- Right half of the hood over a scoring head. The left half is bonded to it on the middle plane, and both lift off upward together.
- Datum: the middle plane, the beam's front face and the felt.
- Front plate: 30 to 42 ahead of the beam, edges 72 from the middle, with M4 threads at heights 150 and 335.
- The beam passes behind the front plate. On it rides a top plate, 80 to each side, its top at 212. At each end of the travel the plate's edge meets a rubber buffer, 40 across, centred 105 behind the beam's front and 208 high.
- Inside: a motor up to 445 high and 185 behind the datum, and a tank reaching 143 ahead, with a hose in front of it out to 150.
- A filler cap, 62 across, stands up through the roof 108 ahead, on the middle plane.
- A vent nipple for a 6 hole goes into the roof, 130 behind and 15 from the middle.
- A separate sheet closes the rear at 200.
- 30 a year.

Split on the middle plane, the hood becomes two shallow dishes, 75 deep, that draw off a simple tool. At 30 a year that means vacuum forming in ABS, with 3° of draft and a 14 bevel round the outer face. A dish has about 1.55 times the area of its outline, so 3 mm sheet would thin to some 1.9 on average. It takes 5 mm sheet to leave about the 3 drawn, and a male tool to hold the inner face in its place.

The inner face lies 72 from the middle, right on the front plate's edge, where two 4.5 holes take the screws.

The front stands 165 ahead, which leaves about 10 beyond the hose, and the roof is about 500 high. Bottom and rear are trimmed open, so the hood lifts straight up. Behind the front plate the lower edge is cut away up to 216, 4 above the top plate, so the beam passes freely. The end buffers need more: they reach 228, and the hood's side lies only 5 behind the top plate's edge, so a buffer pressed in further than that would bear on an edge at 216. From 75 to 135 behind the beam's front the lower edge is therefore cut up to 235, which clears the buffer by 7 above and 10 to each side. The left half meets the buffer at the other end, and its designer is asked for the same cut, mirrored.

Half of a 66 hole in the roof clears the filler cap by 2. The cap goes on after the hood.

The part in build123d (millimetres):

```python
"""Right head shell."""

from functools import cache
from build123d import *

FRONT = (0, -1, 0)
DOWN = (0, 0, -1)
CLEAR = {3: 3.4, 4: 4.5, 5: 5.5, 6: 6.6, 8: 9, 10: 11, 12: 13.5}
COVER_WALL = 3
DRAFT = 3
HEAD_HALF = 75
HEAD_PROFILE = [(-165, 60), (-165, 410), (-75, 508), (260, 490), (260, 60)]
HEAD_RADII = [25, 150, 110, 25, 25]
VENT_AT, VENT_HOLE = (15, 130, 497), 6
HEAD_BOTTOM, HEAD_BACK, HEAD_NOTCH, NOTCH_R, HEAD_BEVEL, TANK_HOLE = 120, 195, (-24, 216), 14, 14, 66
BUFFER_NOTCH = (75, 135, 235)  # way for an end buffer: from and to, behind the beam's front, and its top
CARRIAGE_T = 12
FRONT_PLATE_Y = -30 - CARRIAGE_T
HEAD_SCREWS_Z = (150, 335)
TANK_Y = -108


def aim(at, way):
    """A place whose z points along way."""
    return Location(Plane(origin=at, z_dir=way))


def block(x0, x1, y0, y1, z0, z1, mode=Mode.ADD):
    with Locations(((x0 + x1) / 2, (y0 + y1) / 2, (z0 + z1) / 2)):
        Box(abs(x1 - x0), abs(y1 - y0), abs(z1 - z0), mode=mode)


def boss(points, way, d, length, mode=Mode.ADD):
    with Locations(*[aim(p, way) for p in points]):
        Cylinder(d / 2, length, align=(Align.CENTER, Align.CENTER, Align.MIN), mode=mode)


def drill(points, way, d, depth):
    boss(points, way, d, depth, Mode.SUBTRACT)


def outline(points, radii=0):
    """A polygon with rounded corners."""
    radii = radii if isinstance(radii, list) else [radii] * len(points)
    clockwise = sum(a[0] * b[1] - a[1] * b[0] for a, b in zip(points, points[1:] + points[:1])) < 0
    with BuildSketch() as sketch:
        Polygon(*(points[::-1] if clockwise else points), align=None)
        for point, radius in zip(points, radii):
            if radius:
                fillet(sketch.vertices().sort_by_distance((*point, 0))[0], radius)
    return sketch.sketch


@cache
def head_skin():
    """One side of the head as it leaves the forming tool: x to the rear, y up, z outward."""
    with BuildPart() as part:
        extrude(outline(HEAD_PROFILE, HEAD_RADII), HEAD_HALF, taper=DRAFT)
        chamfer(part.edges().group_by(Axis.Z)[-1], HEAD_BEVEL)
        fillet([e for level in part.edges().filter_by(Plane.XY).group_by(Axis.Z)[1:] for e in level], 8)
    return part.part


@cache
def head_half():
    with BuildPart() as part:
        add(head_skin())
        offset(amount=-COVER_WALL, openings=part.faces().sort_by(Axis.Z)[0])
        block(-200, HEAD_BACK, HEAD_BOTTOM, 600, 0, 100, Mode.INTERSECT)
        extrude(outline([(HEAD_NOTCH[0], 0), HEAD_NOTCH, (300, HEAD_NOTCH[1]), (300, 0)], NOTCH_R), 100, mode=Mode.SUBTRACT)
        start, end, top = BUFFER_NOTCH
        extrude(outline([(start, 0), (start, top), (end, top), (end, 0)], NOTCH_R), 100, mode=Mode.SUBTRACT)
        drill([(TANK_Y, 600, 0)], FRONT, TANK_HOLE, 200)
        drill([(FRONT_PLATE_Y + CARRIAGE_T / 2, z, HEAD_HALF) for z in HEAD_SCREWS_Z], DOWN, CLEAR[4], COVER_WALL)
    return part.part


with BuildPart() as part:
    add(head_half())
    drill([(*VENT_AT[1:], VENT_AT[0])], FRONT, VENT_HOLE, 10)

result = part.part
```
